Outer shell of a pump-mounted keypad terminal, open at the front. Origin: middle of the outer back; X right, Y up, Z forward.
- Cover: 208 x 130 mm, corners R9.5, lands on the front edge at Z 31.
- Terminal inside: face plate 203.8 x 125.8, corners R7.4, with an even seam under 1 mm. Its box, 187 x 107 with back edges R4, is centred at Y -3 and sits on the inner back.
- Four 6-32 screws at (±81.25, ±32.25) clamp the back between outside brackets and 8 mm metal flanges, at 1 N m.
- DE-9 plug hood, 35 x 15, enters at (30, -36.5).
- 6-32 earth stud at (0, -47), needing bare metal.
- Hinge: axis at Y -65.25, Z 33.25; knuckles 127 long, radius 2.95. Its leaf lies inside the lower wall, with 2.4 mm countersunk rivets at X ±18 and ±54, Z 20.75.
- Light, knock-proof, wiped with isopropanol. 2,000 a year.

A seamless shell suits wiping, and 5052 aluminium is light and draws well. I draw it from 1.5 mm sheet. Corners of R9.5 at 31 mm depth call for two draws with an anneal between. The back edges get R12.7, over eight thicknesses and as large as the box inside allows.

The inside measures 205 x 127 mm, so the seam round the face plate is 0.6 mm. At 1 N m a 6-32 screw pulls about 1,430 N. Over the flange's 36 mm² that is 40 MPa, and even annealed 5052 yields at about 90.

All holes are pierced after drawing, so they stay in place. The plug window is 41.5 x 19 mm and clears the hood by at least 1 mm. A notch 129 mm wide and 1.45 mm deep in the front edge lets the knuckles turn. Four countersinks in the lower wall set the rivets flush. Powder coat covers the rest, with the earth point masked.

The part in build123d (millimetres):

```python
"""Case."""

from build123d import *

SHEET = 1.5
CASE_W, CASE_H, CASE_D, CASE_R, BACK_R = 208, 130, 31, 9.5, 12.7
WINDOW, WINDOW_AT = (41.5, 19), (30, -37.5)  # passes the hood of a DE-9 plug
EARTH_AT = (0, -47)  # 6-32 UNC stud for the pump's earth strap
SCREW_PITCH, SCREW_HOLE = (162.5, 64.5), 4.3
SCREWS = [(i * SCREW_PITCH[0] / 2, j * SCREW_PITCH[1] / 2) for i in (-1, 1) for j in (-1, 1)]
SEAM = 0.5  # room for the coats on rim and cover, and for the scatter of trim and rivet holes
COVER_Z = CASE_D + SEAM
HINGE_L = 127
PIN_R, LEAF_RELIEF = 1.75, 3.7
CASE_LINE = 12.5
HINGE_Z = COVER_Z + PIN_R
HINGE_NOTCH = (HINGE_L + 2, 2 * LEAF_RELIEF, 0.8)
RIVET_HOLE = 2.5
RIVET_HEAD = 4.8
RIVET_ANGLE = 120
RIVET_XS = (-54, -18, 18, 54)


def can(inset, depth=CASE_D):
    """The solid form of the case, inset from its outside."""
    with BuildPart() as form:
        with BuildSketch(Plane.XY.offset(inset)):
            Rectangle(CASE_W - 2 * inset, CASE_H - 2 * inset)
        extrude(amount=depth - inset)
        fillet(form.edges().group_by(Axis.Z)[0], BACK_R - inset)
        fillet(form.edges().filter_by(Axis.Z), CASE_R - inset)
    return form.part


with BuildPart() as case:
    add(can(0))
    add(can(SHEET), mode=Mode.SUBTRACT)
    with BuildSketch():
        with Locations(*SCREWS, EARTH_AT):
            Circle(SCREW_HOLE / 2)
        with Locations(WINDOW_AT):
            Rectangle(*WINDOW)
    extrude(amount=SHEET, mode=Mode.SUBTRACT)
    underside = Plane.XZ.offset(CASE_H / 2)
    with BuildSketch(underside), Locations((0, HINGE_Z)):
        RectangleRounded(*HINGE_NOTCH)  # notch for the knuckles
    extrude(amount=-SHEET, mode=Mode.SUBTRACT)
    with Locations(underside), Locations([(x, HINGE_Z - CASE_LINE) for x in RIVET_XS]):
        CounterSinkHole(RIVET_HOLE / 2, RIVET_HEAD / 2, SHEET, RIVET_ANGLE)  # hinge rivets

result = case.part
```
